A covered linear axis needs a moving part that joins its guides and belt to the load outside. Heights are from the axis' back, y from its centreline.

Two guide blocks, tops at 40, have M5 threads on 36 x 32, centred ±65 along at y = -16. The belt's anchor, 50 long with its top at 43, has M5 threads on the centreline at ±17. The cover is 72 wide with its top at 60; the lips along its edges hang to 53.5, and its ribs, 14.2 wide at y = 14, hang to 47.5. The side walls stand at y = ±44, 54.5 high, with ledges in to ±39.5 up to 45. The load bolts on at height 63, with M5 at ±34 along and y = ±46, and two 4 mm dowels between. It weighs up to 200 N. End buffers at y = -16, height 46, push with 1.2 kN. 120 a year.

The load must get out past the cover, so two lands rise through the 8 mm gaps between cover and walls. Their necks are 5.5 mm thick and 100 long. Outside, the lands spread to y = ±52 and pass 1 mm above the walls.

Below them lies a plate 180 x 77 x 12, 1 mm clear of the ledges. A recess 3 mm deep takes the anchor, and a groove 16 wide and 6.5 deep lets the cover's ribs through. Where the two cross, 2.5 mm of metal is left. The plate's section there, without the lands, is still near 590 mm², so the buffers' 1.2 kN gives about 2 MPa. They push 13.5 mm beside its middle and 1.3 mm below it, and this bending brings the plate's edge to about 6 MPa, against a yield of some 275 MPa.

Screw heads are sunk under the cover. Each end has an M4 thread for a buffer. The piece is milled from one 6061-T6 block, guide side first, so that the lands come out parallel to the seats; a bolted-up carriage would add joints in the load's path.

The part in build123d (millimetres):

```python
"""Carriage."""

from build123d import *

FLOOR_T = 10
RIB_Y = 14
RIB_WAY = 16
RIB_WAY_Z = 45.5
SHOULDER_Y = -26
LAND_L, LAND_IN, LAND_NECK, LAND_OUT, LAND_Z, LAND_UNDER, NECK_UNDER = 100, 37.5, 43, 52, 63, 55.5, 46
LAND_HOLE_X, LAND_HOLE_Y = 34, 46
DOWEL = (4, 12)
TIGHT = -0.01
RAIL_W = 20
GUIDE_H = 30
GUIDE_HOLES = (36, 32)
RAIL_Y, GUIDE_X = SHOULDER_Y + RAIL_W / 2, 65
CARRIAGE_L, CARRIAGE_W, CARRIAGE_Z, CARRIAGE_T = 180, 77, FLOOR_T + GUIDE_H, 12
ANCHOR_L = 50
ANCHOR_Z = (12, 43)
ANCHOR_SCREW = (17, 0)
BUFFER_Z = 46
CLEAR = {3: 3.4, 4: 4.5, 5: 5.5, 6: 6.6, 8: 9}
PITCH = {3: 0.5, 4: 0.7, 5: 0.8, 6: 1, 8: 1.25, 12: 1.75}
TAP_DRILL = {3: 2.5, 4: 3.3, 5: 4.2, 6: 5, 8: 6.8, 12: 10.2}
COUNTERBORE = {3: (6.2, 3.5), 4: (7.5, 4.4), 5: (9.5, 5.5), 6: (11, 6.5), 8: (14, 8.5)}
UP = (0, 0, 1)
BOTH = (-1, 1)
CUT = Mode.SUBTRACT


def at(point, way=UP, along=None):
    return Plane(origin=point, z_dir=way, x_dir=along).location


def spots(points, way=UP, along=None):
    return [at(p, way, along) for p in points]


def four(x, y, z=0, about=(0, 0)):
    return [(about[0] + i * x, about[1] + j * y, z) for i in BOTH for j in BOTH]


def span(size, middle=0):
    return middle - size / 2, middle + size / 2


def slab(x, y, z, mode=Mode.ADD):
    with Locations((min(x), min(y), min(z))):
        Box(abs(x[1] - x[0]), abs(y[1] - y[0]), abs(z[1] - z[0]), align=Align.MIN, mode=mode)


def pegs(points, way, d, length, mode=Mode.ADD):
    with Locations(*spots(points, way)):
        Cylinder(d / 2, length, align=(Align.CENTER, Align.CENTER, Align.MIN), mode=mode)


def drill(points, way, d, depth):
    """Holes into the face that looks along way."""
    pegs(points, -Vector(way), d, depth, CUT)


def tap(points, way, m, depth, blind=False):
    drill(points, way, m, depth)
    if blind:
        drill(points, way, TAP_DRILL[m], depth + 3 * PITCH[m])


def counterbore(points, way, m, depth, sunk=None):
    drill(points, way, CLEAR[m], depth)
    drill(points, way, COUNTERBORE[m][0], sunk or COUNTERBORE[m][1])


def lands(x, under):
    """The two lands that rise through the slots beside the cover."""
    for s in BOTH:
        slab(x, (s * LAND_IN, s * LAND_NECK), (under, LAND_Z))
        slab(x, (s * LAND_IN, s * LAND_OUT), (LAND_UNDER, LAND_Z))


GUIDE_SCREWS = [p for s in BOTH for p in four(GUIDE_HOLES[0] / 2, GUIDE_HOLES[1] / 2, CARRIAGE_Z + CARRIAGE_T, (s * GUIDE_X, RAIL_Y))]
ANCHOR_SCREWS = [(s * ANCHOR_SCREW[0], ANCHOR_SCREW[1]) for s in BOTH]

top = CARRIAGE_Z + CARRIAGE_T
with BuildPart() as carriage:
    slab(span(CARRIAGE_L), span(CARRIAGE_W), (CARRIAGE_Z, top))
    lands(span(LAND_L), NECK_UNDER)
    fillet([e for e in carriage.edges().filter_by(Axis.Z) if abs(abs(e.center().X) - LAND_L / 2) + abs(abs(e.center().Y) - CARRIAGE_W / 2) < 0.01], 3.2)
    slab(span(ANCHOR_L + 0.2), span(CARRIAGE_W), (CARRIAGE_Z, ANCHOR_Z[1]), CUT)
    slab(span(CARRIAGE_L), span(RIB_WAY, RIB_Y), (RIB_WAY_Z, top), CUT)
    for s in BOTH:
        tap([(s * CARRIAGE_L / 2, RAIL_Y, BUFFER_Z)], (s, 0, 0), 4, 8, blind=True)
    counterbore(GUIDE_SCREWS + [(x, y, top) for x, y in ANCHOR_SCREWS], UP, 5, CARRIAGE_T)
    tap(four(LAND_HOLE_X, LAND_HOLE_Y, LAND_Z), UP, 5, LAND_Z - LAND_UNDER)
    drill([(0, s * LAND_HOLE_Y, LAND_Z) for s in BOTH], UP, DOWEL[0] + TIGHT, LAND_Z - LAND_UNDER)

result = carriage.part
```
